The frame of a hand tensioner for plastic strap stands on the load and carries every axis. Datum: x from the nose, z from the underside, y inward from the face that guides the strap's edge. Strap up to 19.05 mm wide lies at negative y.

- Cutter sleeve, 17.45 mm, at x 13.5, z 18.
- Windlass bushes at x 49, z 30: 34 mm outside at y 0 to 10, 20 mm at y 31 to 39.
- Gripper shaft's bushes, 14 mm outside, at x 95.5, z 26.5.
- Gripper plug, 17.8 mm, centred at x 91, y -11, top at z 9.26.
- Holding pawl's 5 mm pin at x 81.2, z 15.5.
- Holding pawl's coil spring, 3.2 mm outside, stands on z 3.9 at x 87.2, y 19.1.
- Ratchet, 6.4 mm thick, on the windlass at y 15.9 to 22.3.
- Lever, 20 mm wide, between the bushes. It stops on faces at x 63, z 10 and from x 72, z 23 to x 81, z 30.
- Nose hook on the lever, 3.4 mm thick, centred at y 29. Its nose reaches 29 mm from the windlass's axis and swings through the floor.
- Release arm on the gripper shaft, from y 10.2 inward. Its heel stops at x 108.5, z 14.
- Loads: 2 kN toward the nose on the windlass at y -11; 2.9 kN on the plug, mostly downward; 2.7 kN on the gripper shaft at y -11, mostly upward; 1.9 kN between the windlass and the holding pawl's pin, which it pushes down and toward the tail.
- A hand holds the tail end.
- Light enough for all-day use; 6,000 a year.

Bores on three axes, a sole and a handle in one light piece suit die-cast aluminium A380 at this volume. The bores, the pad's face and the plug's seat are machined afterwards.

Two walls make a channel 22 mm wide at its floor, which takes the lever and runs on as the handle. The channel's sides have 1 degree of draft. Raised bosses bring the near wall out to y 0 round the three axes.

The sole is 5 mm thick, so that it slides out from under the strap. Under the gripper it rises to a 9.2 mm pad, which leaves 3.2 mm below the plug. The pad overhangs the wall and is the most loaded place, so it runs into the wall with a 1.5 mm radius. Behind the plug the coring is broken into short pockets, whose webs carry the pad.

Two ribs on the channel's floor, either side of the ratchet, hold the pawl's pin and stop the lever at both ends of its swing.

The part in FreeCAD (millimetres):

```python
"""Frame."""

import math

import FreeCAD as App
import Part
from FreeCAD import Vector


def tan(angle):
    return math.tan(math.radians(angle))


def rotated(point, angle):
    """The point (x, y) turned about the origin."""
    c, s = math.cos(math.radians(angle)), math.sin(math.radians(angle))
    return Vector(c * point.x - s * point.y, s * point.x + c * point.y, 0)


CUTTER, WINDLASS, SHAFT = Vector(13.5, 18, 0), Vector(49, 30, 0), Vector(95.5, 26.5, 0)
DRAFT = 1.5
MID, HALF, TAIL_HALF, CHANNEL_HALF, CHANNEL_DRAFT = 20.5, 18.5, 12, 11, 1
BACK = MID + HALF
SOLE_WIDTH, SOLE, SOLE_END, HEEL = 22, 5, 108, 111
PAD_START, PAD_END, PAD, TAPER_START, TAIL_END, TAIL_NARROWS = 74, 114, 9.2, 150, 290, 2.5
PAD_STOCK, PAD_SIDE, PAD_R, LEDGE = 0.4, -0.2, 1.5, 11.1  # the pad is milled level, and runs out in a radius on the ledge along the wall
PAD_CAST = PAD + PAD_STOCK
NOSE = [(2, 0, 0), (0, 1.5, 0), (0.6, 24, 8), (43, 53.3, 22.5)]  # outlines are corners (x, z, radius)
SIDE = NOSE + [(253.5, 45.5, 2), (286, 1.5, 2), (269.5, 1.5, 3), (251, 29, 9), (136.5, 29.3, 12), (HEEL + 0.5, 0, 0)]
FLOOR = [(-5, SOLE, 0), (HEEL - 1.5, SOLE, 4), (133.6, 32.8, 22), (160, 33, 50), (252, 38.5, 9), (282, -2, 0)]
SOLE_EDGE = [(2.6, 0), (0.6, 1.5), (0.8, 8.4), (3.4, 6.2), (6.5, SOLE), (PAD_START, SOLE), (PAD_START, PAD_CAST), (SOLE_END, PAD_CAST), (SOLE_END, 0)]
SOLE_ROOT = [(2, 0), (0, 1.5), (0.2, 9.4), (3.4, 6.7), (6.5, SOLE + 0.4), (PAD_START - 0.5, SOLE + 0.4), (PAD_START - 0.5, PAD_CAST + 0.4), (PAD_END, PAD_CAST + 0.4), (PAD_END, 0)]
NOSE_BOSS_R, SHAFT_BOSS, SHAFT_BOSS_R = 23.5, Vector(97, 27, 0), 15
EJECTOR_X, EJECTOR_D = (5, 50, 98), 4
PLAN = [(-10, MID - HALF), (TAPER_START, MID - HALF), (TAIL_END, MID - TAIL_HALF), (TAIL_END, MID + TAIL_HALF), (TAPER_START, BACK), (-10, BACK)]
END_WALL, END_WALL_R = [(245, 36), (247, 45, 0.6), (251, 45, 0.6), (252, 36)], 24  # closes the channel at the tail; its top is hollow
CORING = [  # from x, to x, y, width, depth; short behind the plug, where the webs between them carry the pad
    (21, 60, 4.5, 3.6, 7), (65, 72, 7.2, 4.4, 13), (74, 85, 7, 5, 18.5), (67, 76, 34, 3.6, 7), *[(x, x + 3.5, 4.5, 3, 5.5) for x in (89, 96, 103)]]
HOOK_WAY = (33, 65)  # the floor's opening for the hook's nose
UP_STOP, DOWN_STOP, SHUT_STOP = Vector(63, 10, 0), (13, 24), Vector(108.5, 14, 0)  # where the lever's toe, a stretch of its belly and the arm's heel land
RIB_T, THRUST_Y = 4, 10.1
STRAP_Y = -SOLE_WIDTH / 2  # middle of the way for strap up to 19.05 (3/4 inch) wide
PAWL_PIN_L, PAWL_PIN_PLAY, PAWL_SCREW_D, PAWL_SCREW_L = 22, 0.03, 6, 6  # the holding pawl's pin slides out once its set screw is undone
MOUTH = 0.4  # countersink of the small holes
NEAR_BUSH = (28, 34, 10)  # bore, outside, length
FAR_BUSH = (16, 20, 8)
TEETH = 36
WHEEL_T = 6.4
WHEEL_Y = 19.1
CLICK = 360 / TEETH
PAWL_PIVOT = Vector(33, 12.5, 0)
PAWL_PIN_D = 5
HEEL_SEAT = Vector(6, -4.6, 0)
COIL_FITTED = 7
COIL_HOLE = 3.6
SCREW_D = 5
TAP_DRILL = 4.2
LEVER_ANGLE = 30
LEVER_DOWN = -24
LEVER_LOW = 9
LEVER_KNEE = 48
CHEEK_R = 20.5
KNEE = Vector(LEVER_KNEE, LEVER_LOW, 0)
HOOK_T = 3.4
HOOK_Y = 29
SLEEVE_D = 17.5
SLEEVE_SCREW_Y = 5
BEARING_D = 14
PLUG_X, PLUG_D, PLUG_FLOOR, PLUG_SCREW = 91, 18, 3.2, Vector(82, 5, 0)
NOTCH_Y = STRAP_Y - 1.5
HOLD_ANGLE = LEVER_ANGLE - 7.5 * CLICK
HOLD_PIVOT = WINDLASS + rotated(PAWL_PIVOT, HOLD_ANGLE)
HOLD_SEAT = HOLD_PIVOT + HEEL_SEAT - Vector(0, COIL_FITTED, 0)


def inset(points, i, r):
    """The centre of the circle r that touches both sides of corner i from within."""
    a = (points[i - 1] - points[i]).normalize()
    b = (points[i + 1 - len(points)] - points[i]).normalize()
    return points[i] + (a + b).normalize() * (r / math.sin(a.getAngle(b) / 2))


def outline(corners):
    """A face through corners (x, y) or (x, y, radius)."""
    points = [Vector(c[0], c[1], 0) for c in corners]
    bends = []  # start, middle and end of the arc at each corner
    for i, (x, y, *r) in enumerate(corners):
        point = points[i]
        if any(r):
            centre = inset(points, i, r[0])
            a = (points[i - 1] - point).normalize()
            b = (points[i + 1 - len(points)] - point).normalize()
            reach = a.dot(centre - point)
            middle = centre + (point - centre).normalize() * r[0]
            bends.append((point + a * reach, middle, point + b * reach))
        else:
            bends.append((point, None, point))
    edges = []
    for i, (start, middle, end) in enumerate(bends):
        edges.append(Part.LineSegment(bends[i - 1][2], start).toShape())
        if middle is not None:
            edges.append(Part.Arc(start, middle, end).toShape())
    return Part.Face(Part.Wire(edges))


def across(points, y):
    """The closed polygon through the points (x, z) at y."""
    return Part.makePolygon([Vector(p[0], y, p[1]) for p in [*points, points[0]]])


def plate(corners, start, end):
    """An outline (x, z) that reaches along y from start to end."""
    face = outline(corners)
    face.Placement = App.Placement(Vector(0, start, 0), App.Rotation(Vector(1, 0, 0), 90))
    return face.extrude(Vector(0, end - start, 0))


def rod(d, point, start, end):
    """A round bar along y through the point (x, z)."""
    return Part.makeCylinder(d / 2, end - start, Vector(point.x, start, point.y), Vector(0, 1, 0))


def tangent(point, r, side):
    """Where a line from the point touches the circle r about the origin."""
    return rotated(point * (r / point.Length), side * math.degrees(math.acos(r / point.Length)))


def side_edges(part):
    """The edges round the faces that look along y."""
    return [e for f in part.Faces if abs(f.normalAt(0, 0).y) > 0.99 for e in f.Edges]


def rib(corners, y0, y1):
    """An outline (x, z) that stands on the channel's floor from y0 to y1, with drafted sides."""
    foot, height = SOLE - 1, 40
    lean = height * tan(CHANNEL_DRAFT)
    section = [(y0, foot), (y1, foot), (y1 - lean, foot + height), (y0 + lean, foot + height), (y0, foot)]
    drafted = Part.Face(Part.makePolygon([Vector(-10, y, z) for y, z in section])).extrude(Vector(TAIL_END, 0, 0))
    return plate(corners, y0, y1).common(drafted)


def upright(point, z):
    """At height z, the drafted face through the point that looks toward the nose."""
    return (point.x + (z - point.y) * tan(DRAFT), z)


def slot(start, end, y, r, z):
    """A level slot outline with its end arcs centred on x = start and x = end."""
    return Part.Wire([
        Part.LineSegment(Vector(start, y - r, z), Vector(end, y - r, z)).toShape(),
        Part.Arc(Vector(end, y - r, z), Vector(end + r, y, z), Vector(end, y + r, z)).toShape(),
        Part.LineSegment(Vector(end, y + r, z), Vector(start, y + r, z)).toShape(),
        Part.Arc(Vector(start, y + r, z), Vector(start - r, y, z), Vector(start, y - r, z)).toShape(),
    ])


def channel():
    """The room between the walls."""
    sections = [
        Part.makePolygon(
            [Vector(x, MID + s * (half + (z - SOLE) * tan(CHANNEL_DRAFT)), z) for s, z in ((-1, -5), (1, -5), (1, 60), (-1, 60), (-1, -5))]
        )
        for x, half in ((-5, CHANNEL_HALF), (TAPER_START + 20, CHANNEL_HALF), (TAIL_END, CHANNEL_HALF - TAIL_NARROWS))
    ]
    above_floor = plate(FLOOR + [(TAIL_END, -2), (TAIL_END, 58), (-5, 58)], 0, BACK)
    room = Part.makeLoft(sections, True, True).common(above_floor)
    edges = [
        e for e in side_edges(room)
        if e.BoundBox.ZMin > -1.9 and e.CenterOfMass.z < 45 and -4 < e.CenterOfMass.x < TAIL_END - 1
    ]
    return room.makeFillet(1, edges)


plan = Part.Face(Part.makePolygon([Vector(x, y, 0) for x, y in PLAN + PLAN[:1]])).extrude(Vector(0, 0, 60))
frame = plate(SIDE, MID - HALF, BACK).common(plan)
frame = frame.makeFillet(1.2, [e for e in side_edges(frame) if e.CenterOfMass.z > 1.5])

# Raised faces round cutter, windlass and gripper
diagonal = math.sqrt(0.5)
nose_arc = Part.Arc(
    Vector(WINDLASS.x + NOSE_BOSS_R, 0, WINDLASS.y),
    Vector(WINDLASS.x + NOSE_BOSS_R * diagonal, 0, WINDLASS.y + NOSE_BOSS_R * diagonal),
    Vector(WINDLASS.x, 0, WINDLASS.y + NOSE_BOSS_R),
)
nose_lines = Part.makePolygon([
    Vector(WINDLASS.x, 0, WINDLASS.y + NOSE_BOSS_R),
    Vector(WINDLASS.x, 0, 70),
    Vector(WINDLASS.x - 60, 0, 70),
    Vector(WINDLASS.x - 60, 0, -10),
    Vector(WINDLASS.x + NOSE_BOSS_R, 0, -10),
    Vector(WINDLASS.x + NOSE_BOSS_R, 0, WINDLASS.y),
])
nose_zone = Part.Face(Part.Wire(nose_lines.Edges + [nose_arc.toShape()])).extrude(Vector(0, 4, 0))
shaft_arc = Part.Arc(
    Vector(SHAFT_BOSS.x + SHAFT_BOSS_R, 0, SHAFT_BOSS.y),
    Vector(SHAFT_BOSS.x, 0, SHAFT_BOSS.y + SHAFT_BOSS_R),
    Vector(SHAFT_BOSS.x - SHAFT_BOSS_R, 0, SHAFT_BOSS.y),
)
shaft_lines = Part.makePolygon([
    Vector(SHAFT_BOSS.x - SHAFT_BOSS_R, 0, SHAFT_BOSS.y),
    Vector(SHAFT_BOSS.x - SHAFT_BOSS_R, 0, SOLE),
    Vector(SHAFT_BOSS.x + SHAFT_BOSS_R, 0, SOLE),
    Vector(SHAFT_BOSS.x + SHAFT_BOSS_R, 0, SHAFT_BOSS.y),
])
shaft_boss = Part.Face(Part.Wire(shaft_lines.Edges + [shaft_arc.toShape()])).extrude(Vector(0, 4, 0))
nose_boss = plate(SIDE, 0, 4).common(nose_zone)
for boss in (nose_boss, shaft_boss):
    rim = [e for e in boss.Edges if e.CenterOfMass.y < 0.01 and e.CenterOfMass.z > SOLE + 1]
    frame = frame.fuse(boss.makeFillet(0.8, rim)).removeSplitter()

# Sole, with its lip and the gripper's pad
sole = Part.makeLoft([across(SOLE_EDGE, -SOLE_WIDTH), across(SOLE_ROOT, 4)], True, True)
pad_root = [
    Vector(PAD_START + 0.2, SOLE, 0), Vector(PAD_END + 0.3, SOLE + 0.3, 0),
    Vector(PAD_END + 0.3, LEDGE, 0), Vector(PAD_START + 0.2, LEDGE, 0),
]
pad_reach = 4 - PAD_SIDE + PAD_R
pad_tip = [inset(pad_root, i, pad_reach * tan(DRAFT)) for i in range(len(pad_root))]
pad = Part.makeLoft([across(pad_root, 4), across(pad_tip, 4 - pad_reach)], True, True)
frame = frame.fuse(sole).fuse(pad)
for x in EJECTOR_X:
    frame = frame.cut(rod(EJECTOR_D, Vector(x, SOLE / 2, 0), -SOLE_WIDTH, -SOLE_WIDTH + 0.2))

frame = frame.cut(channel())
hollow = Part.makeCylinder(
    END_WALL_R, TAIL_END, Vector(TAPER_START, MID, END_WALL[1][1] + END_WALL_R - 2.5), Vector(1, 0, 0)
)
frame = frame.fuse(plate(END_WALL, MID - CHANNEL_HALF, MID + CHANNEL_HALF).cut(hollow))

# Two ribs carry the holding pawl and stop the lever both ways
low = tangent(KNEE, CHEEK_R, -1)
front, rear = (WINDLASS + rotated(low + (KNEE - low).normalize() * k, LEVER_ANGLE + LEVER_DOWN) for k in DOWN_STOP)
x, z = HOLD_PIVOT.x, HOLD_PIVOT.y
cheek = [upright(UP_STOP, SOLE - 1), (x + 5.6, SOLE - 1), (x + 5, z + 3, 2), (x + 1.8, z + 6, 2), (x + 1.2, rear.y, 0.8),
         (rear.x, rear.y), (front.x, front.y), (front.x - 1, front.y - 2), upright(UP_STOP, UP_STOP.y + 4)]
near, far = WHEEL_Y - WHEEL_T / 2, WHEEL_Y + WHEEL_T / 2
frame = frame.fuse(rib(cheek, SOLE, near)).fuse(rib(cheek, far, far + RIB_T))

# Thrust rib and stop for the release arm
frame = frame.fuse(rib([(SHAFT.x + s * half, z) for s, half, z in ((-1, 1.8, SOLE - 1), (1, 1.8, SOLE - 1), (1, 1.2, SHAFT.y + 10), (-1, 1.2, SHAFT.y + 10))], 8, THRUST_Y))
frame = frame.fuse(rib([upright(SHUT_STOP, SOLE - 1), (PAD_END, SOLE - 1), (PAD_END + 2, SOLE + 1), (PAD_END + 1.6, SHUT_STOP.y + 4), upright(SHUT_STOP, SHUT_STOP.y + 4)], SOLE, near))

# Grooves that core out the feet of the walls
for start, end, y, wide, deep in CORING:
    r = wide / 2
    groove = Part.makeLoft(
        [slot(start + r, end - r, y, r, 0), slot(start + r, end - r, y, r - deep * tan(3), deep)], True, True
    )
    groove = groove.makeFillet(1, [e for e in groove.Edges if e.CenterOfMass.z > deep - 0.01])
    frame = frame.cut(groove)

# Seat for the holding pawl's spring
frame = frame.fuse(Part.makeCone(3.7, 3.5, 3.5, Vector(HOLD_SEAT.x, WHEEL_Y, SOLE - 1)))
frame = frame.cut(Part.makeCylinder(COIL_HOLE / 2, 5, Vector(HOLD_SEAT.x, WHEEL_Y, HOLD_SEAT.y)))

# Way for the hook's nose
hook_way = []
for z in (0, SOLE + 1):
    grow = z * tan(2)
    x0, x1 = HOOK_WAY[0] - grow, HOOK_WAY[1] + grow
    y0, y1 = HOOK_Y - (HOOK_T + 1) / 2 - grow, HOOK_Y + (HOOK_T + 1) / 2 + grow
    section = outline([(x, y, 0.5 + grow) for x, y in ((x0, y0), (x1, y0), (x1, y1), (x0, y1))]).OuterWire
    section.translate(Vector(0, 0, z))
    hook_way.append(section)
frame = frame.cut(Part.makeLoft(hook_way, True, True))

for point, d, start, end in (
    (CUTTER, SLEEVE_D, 0, BACK), (SHAFT, BEARING_D, 0, BACK), (WINDLASS, NEAR_BUSH[1], 0, 12), (WINDLASS, FAR_BUSH[1], 30, BACK),
    (HOLD_PIVOT, PAWL_PIN_D + PAWL_PIN_PLAY, BACK - PAWL_SCREW_L - PAWL_PIN_L - 0.5, BACK), (HOLD_PIVOT, PAWL_SCREW_D, 30, BACK),
    (PLUG_SCREW, SCREW_D, -SOLE_WIDTH, NOTCH_Y + 1.3), (PLUG_SCREW, TAP_DRILL, NOTCH_Y, NOTCH_Y + 2.6),
):
    frame = frame.cut(rod(d, point, start, end))
mouth_r = SCREW_D / 2 + MOUTH
countersink = Part.makeCone(mouth_r, 0, mouth_r, Vector(PLUG_SCREW.x, -SOLE_WIDTH, PLUG_SCREW.y), Vector(0, 1, 0))
frame = frame.cut(countersink)
frame = frame.cut(Part.makeCylinder(SCREW_D / 2, CUTTER.y, Vector(CUTTER.x, SLEEVE_SCREW_Y, 0)))

# The pad's level face and the plug's seat
level = Part.makeBox(
    PAD_END - PAD_START + 2, PAD_SIDE + SOLE_WIDTH + 1, LEDGE + 1 - PAD, Vector(PAD_START - 1, -SOLE_WIDTH - 1, PAD)
)
level = level.makeFillet(
    PAD_R, [e for e in level.Edges if e.CenterOfMass.y > PAD_SIDE - 0.01 and e.CenterOfMass.z < PAD + 0.01]
)
plug_seat = Part.makeCylinder(PLUG_D / 2, LEDGE - PLUG_FLOOR, Vector(PLUG_X, STRAP_Y, PLUG_FLOOR))
plug_seat = plug_seat.makeFillet(PAD_R, [e for e in plug_seat.Edges if e.CenterOfMass.z < PLUG_FLOOR + 0.01])
frame = frame.cut(level).cut(plug_seat)

result = frame.removeSplitter()
Part.show(result)
```
